- Keeps a stainless steel piston from touching its honed, anodised aluminium bore.
- Bore: 10 mm. Piston lands: 9.7 mm.
- Seat on the piston: 7.5 mm diameter. Taking the piston's land as datum, a magnet's face closes the seat 1.0 mm ahead of it.
- The ring is slid on from the rod's end before the magnet is fitted.
- Slides 5.2 mm each way in grease, at up to 1.7 m/s. Side load is light, as separate guides carry the tool.
- Air must get past it to the piston seal behind.
- Temperature -10 to +60 °C.
- One per cylinder, 10,000 cylinders a year.

Acetal slides well on the coated bore and is stiff enough for a thin section. At 10,000 a year, a small injection mould makes the ring complete in one shot.

It measures 9.9 mm outside, 7.5 inside and 0.8 wide, so it floats in the 1.0 mm seat. With moulding tolerances of ±0.05 mm on both diameters, the piston can sink about 0.14 mm off centre at worst. Its lands have 0.15 mm, so steel stays off the bore.

A 1.2 mm split lets air through to the seal. It also lets the ring grow when warm, or open slightly if its bore comes out small.

A flat across the split side lies 4.5 mm from the centre, 0.45 mm below the running surface. The gate sits there, and its scar cannot scratch the bore.

CAD program (build123d, mm):

```python
"""Wear ring. Split, so that air passes it and it can grow when warm."""

from build123d import *

BORE = 10
WEAR_D, WEAR_W, WEAR_GAP = 9.9, 0.8, 1.2  # stands 0.1 proud of the piston's lands
WEAR_SEAT_D = 7.5
WEAR_FLAT_X = 4.5  # a flat over the split keeps the gate's scar off the bore

with BuildPart() as ring:
    with BuildSketch():
        Circle(WEAR_D / 2)
        Circle(WEAR_SEAT_D / 2, mode=Mode.SUBTRACT)
        Rectangle(BORE, WEAR_GAP, align=(Align.MIN, Align.CENTER), mode=Mode.SUBTRACT)
        with Locations((WEAR_FLAT_X, 0)):
            Rectangle(BORE, BORE, align=(Align.MIN, Align.CENTER), mode=Mode.SUBTRACT)
    extrude(amount=WEAR_W)

result = ring.part
```
